Design the lid for the head of a hand-held pipette; it carries the controls and comes off for service. Measure x back from the head's front corners, y up from its underside and z from the middle. The lid continues an outline at y 14.6 that is 47 mm wide and runs from x -4.5 to 73.9 with a rounded back; the head's side walls, 21.3 mm from the middle, have pockets 4.2 mm wide and 0.55 deep that start at x 6.5 and 41, y 7.5, and run forwards, the front pair sloping down and the rear pair up. Under it hang a circuit board with its top at y 15.9 (1.6 x 4.5 screws at x 3.8, z ±15.5 and x 45, z ±16.6), a display of 20 x 34 x 2.4 on that board at x 17, a 20 x 34 x 1 window above it, and a 1 mm rubber mat of 34 x 27 at x 46.2 with eight 5 mm keys (x 34, 42, 50; z -9, 0, 9, without the middle of the last row) and a 13 x 5 rocker at x 54; a battery tray 41.6 mm wide, which slides along x with its top at y 2.6, must be kept from lifting. It is wiped with ethanol; 3,000 a year.

The lid has to locate five things and still snap off, so one PC-ABS injection moulding does it all. The roof is 2 mm thick and the walls about the same, for even cooling.

Four hooks, 6 mm wide and about 1 mm thick, reach down inside the head. Their barbs spring in by some 0.4 mm and enter the wall pockets; a slide on each side of the mould forms them. Square upper edges lock there, and a pull will not free the lid; so each barb is a cone that slopes at 45° over the full 0.45 mm that it enters the wall, with a gentler ramp below for fitting. The cone slopes all round, because the slanting pockets catch the barbs beside their tops. The hooks run on to y 2.8, which leaves 0.2 mm above the battery tray and keeps it down. Their tips are bevelled so that the tray finds its way under.

The window lies in a 1 mm rebate round a 16 x 30 opening. Low ribs fence the display with 0.15 mm of room. A rib round the keys ends 0.8 mm above the board, so it squeezes the 1 mm mat and holds it. Key holes have 0.2 mm of room all round. Four drafted posts take the board's screws, and their pilots stop 0.9 mm below the outer face.

The model, in FreeCAD:

```python
"""Console cover."""

import math
import FreeCAD as App
import Part
from FreeCAD import Vector

WALL = 2.2
PLAY = 0.2
LEAN = 19.5
SLOPE = 14
THROAT_X = 78.5
KINK = 44
DEPTH = 41
HEAD_AT, HEAD_HALF, NOSE, HEAD_ROUND, SEAM, TOP = (0.4, 179.6), 23.5, 4.5, 28, 14.6, 20.6
PILOT_TINY = 1.3
CEILING = 18.6
BOARD_Y = 14.7
BOARD_T = 1.2
BOARD_END = 68
BOARD_SCREWS = [(x, side * z) for x, z in ((3.8, 15.5), (45, 16.6)) for side in (1, -1)]
DISPLAY_X, DISPLAY, WINDOW, WINDOW_T = 17, (20, 34, 2.4), (20, 34), 1
KEYS = [(x, z) for x in (34, 42, 50) for z in (-9, 0, 9) if (x, z) != (50, 0)]
ROCKER = [(50, 0), (58, 0)]
KEY_D = 5
MAT_T = 1
MAT = (46.2, 34, 27)
HOOKS, HOOK_Y, HOOK_W, BARB, BARB_D = (6.5, 41), 7.5, 6, 0.45, 4
TRAY_Y = 1.2
TRAY_T = 1.4
UP = Vector(0, 1, 0)


def frame(x, y, angle):
    return App.Placement(Vector(x, y, 0), App.Rotation(Vector(0, 0, 1), angle))


HANDLE, HEAD = frame(THROAT_X, KINK, LEAN), frame(*HEAD_AT, -SLOPE)


def prism(points, direction):
    """A polygon, extruded along a vector."""
    return Part.Face(Part.makePolygon(points + points[:1])).extrude(direction)


def post(x, z, d, y0, y1, taper):
    """An upright round post from y0 to y1; it narrows by taper."""
    height = y1 - y0
    return Part.makeCone(d / 2, d / 2 - height * math.tan(math.radians(taper)), height, Vector(x, y0, z), UP)


def rounded(x, length, width, radius, y0, y1):
    """A block from y0 to y1 with round upright edges, centred on x."""
    block = Part.makeBox(length, y1 - y0, width, Vector(x - length / 2, y0, -width / 2))
    return block.makeFillet(radius, [e for e in block.Edges if e.BoundBox.YLength > 0.1])


def outline(y, front, crown, back, half, deep, corner):
    """A level D-shaped section (y, front, crown, back, half width, depth of the round back, corner radius)."""
    bend = (half**2 + crown**2) / (2 * crown)  # radius of the front
    hub = Vector(front + bend, y, 0)
    eye = Vector(hub.x - math.sqrt((bend - corner) ** 2 - (half - corner) ** 2), y, half - corner)
    out = (eye - hub).normalize()
    start = eye + Vector(0, 0, corner)
    middle = eye + (out + Vector(0, 0, 1)).normalize() * corner
    end = hub + out * bend

    def other(p):
        return Vector(p.x, p.y, -p.z)

    centre = Vector(back - deep, y, 0)
    corner_back = Vector(back - deep, y, half)
    ellipse = Part.Ellipse(Vector(back, y, 0), corner_back, centre)
    curves = [
        Part.LineSegment(other(start), other(corner_back)),
        Part.ArcOfEllipse(ellipse, -math.pi / 2, math.pi / 2),
        Part.LineSegment(corner_back, start),
        Part.Arc(start, middle, end),
        Part.Arc(end, Vector(front, y, 0), other(end)),
        Part.Arc(other(end), other(middle), other(start)),
    ]
    return Part.Wire([c.toShape() for c in curves])


def lofted(rows):
    """A body through level D-shaped sections."""
    return Part.makeLoft([outline(*row) for row in rows], True, True)


def both_sides(half):
    return [half, half.mirror(Vector(0, 0, 0), Vector(0, 0, 1))]


def head_row(y, w=0):
    behind = HANDLE.inverse().multVec(HEAD.multVec(Vector(0, y, 0))).x
    slant = math.cos(math.radians(LEAN + SLOPE))
    return y, w - NOSE, NOSE - w / 3, (DEPTH + 0.3 - w - behind) / slant, HEAD_HALF - w, HEAD_ROUND - w, 1.3


def key_holes(grow):
    """Cutters for the keys and the rocker."""
    r = KEY_D / 2 + grow
    holes = [Part.makeCylinder(r, TOP, Vector(x, CEILING, z), UP) for x, z in KEYS]
    x0, x1 = ROCKER[0][0], ROCKER[1][0]
    a, b = Vector(x0, CEILING, -r), Vector(x1, CEILING, -r)
    c, d = Vector(x1, CEILING, r), Vector(x0, CEILING, r)
    slot = Part.Wire([
        Part.LineSegment(a, b).toShape(),
        Part.Arc(b, Vector(x1 + r, CEILING, 0), c).toShape(),
        Part.LineSegment(c, d).toShape(),
        Part.Arc(d, Vector(x0 - r, CEILING, 0), a).toShape(),
    ])
    holes.append(Part.Face(slot).extrude(UP * TOP))
    return holes


side, tip = HEAD_HALF - WALL, TRAY_Y + TRAY_T + PLAY

console = lofted([head_row(SEAM + 0.05), head_row(TOP, 0.15)])
console = console.makeFillet(0.6, [e for e in console.Edges if e.CenterOfMass.y > TOP - 0.001])
console = console.cut(lofted([head_row(SEAM - 1, WALL - 0.15), head_row(CEILING, WALL)]))

parts = []
for x in HOOKS:  # snap hooks, which also keep the battery box down
    section = [(tip, side - 1.2), (tip, side - PLAY), (SEAM + 0.05, side - PLAY), (SEAM + 0.05, side + 0.3), (CEILING + 0.5, side + 0.3), (CEILING + 0.5, side - 1.36)]
    hook = prism([Vector(0, y, z) for y, z in section], Vector(BOARD_END, 0, 0))
    wide = HOOK_W / 2
    narrow = wide - TOP * math.tan(math.radians(0.55))
    sides = [(x - narrow, 0), (x + narrow, 0), (x + wide, TOP), (x - wide, TOP)]
    hook = hook.common(prism([Vector(u, v, 0) for u, v in sides], Vector(0, 0, 30)))
    leads = [(x - 1.2, tip - 0.1), (x + 1.2, tip - 0.1), (x + 21, tip + 20), (x - 21, tip + 20)]
    hook = hook.common(prism([Vector(u, v, 0) for u, v in leads], Vector(0, 0, 30)))  # lead-ins for the tray
    parts += both_sides(hook)
    # a cone of 45°, BARB_D wide at the head's wall, so that a pull frees the lid
    barb = Part.makeCone(BARB_D / 2 + 0.8, BARB_D / 2 - BARB, BARB + 0.8, Vector(x, HOOK_Y, side - 0.8))
    crest = side + BARB
    ramp = [(HOOK_Y + 1, crest + 0.4), (HOOK_Y - BARB_D, crest + 0.4), (HOOK_Y - BARB_D, crest - 0.4 * BARB_D)]
    barb = barb.cut(prism([Vector(x - BARB_D, y, z) for y, z in ramp], Vector(2 * BARB_D, 0, 0)))
    parts += both_sides(barb)

# rib that clamps the keypad
rib_y = BOARD_Y + BOARD_T + 0.8 * MAT_T
rib = rounded(MAT[0], MAT[1] - 0.2, MAT[2] - 0.2, 4, rib_y, CEILING)
parts.append(rib.cut(rounded(MAT[0], MAT[1] - 2.2, MAT[2] - 2.2, 3, rib_y - 1, CEILING + 1)))

# ribs that fence the display
for s in (-1, 1):
    parts.append(Part.makeBox(1, 2, 20, Vector(DISPLAY_X + s * (DISPLAY[0] + 1.3) / 2 - 0.5, CEILING - 2, -10)))
    parts.append(Part.makeBox(12, 2, 1, Vector(DISPLAY_X - 6, CEILING - 2, s * (DISPLAY[1] + 1.3) / 2 - 0.5)))

pilots = []
for x, z in BOARD_SCREWS:
    parts.append(post(x, z, 3.8, BOARD_Y + BOARD_T, CEILING + 0.5, -1))
    pilots.append(post(x, z, PILOT_TINY, BOARD_Y + BOARD_T, TOP - 0.9, 0.55))

console = console.multiFuse(parts).removeSplitter()
console = console.cut(pilots)
console = console.cut(key_holes(PLAY) + [rounded(DISPLAY_X, WINDOW[0] - 4, WINDOW[1] - 4, 1, CEILING, CEILING + TOP)])
console = console.cut(rounded(DISPLAY_X, WINDOW[0] + PLAY, WINDOW[1] + PLAY, 2, TOP - WINDOW_T, TOP))

result = console.removeSplitter()
Part.show(result)
```
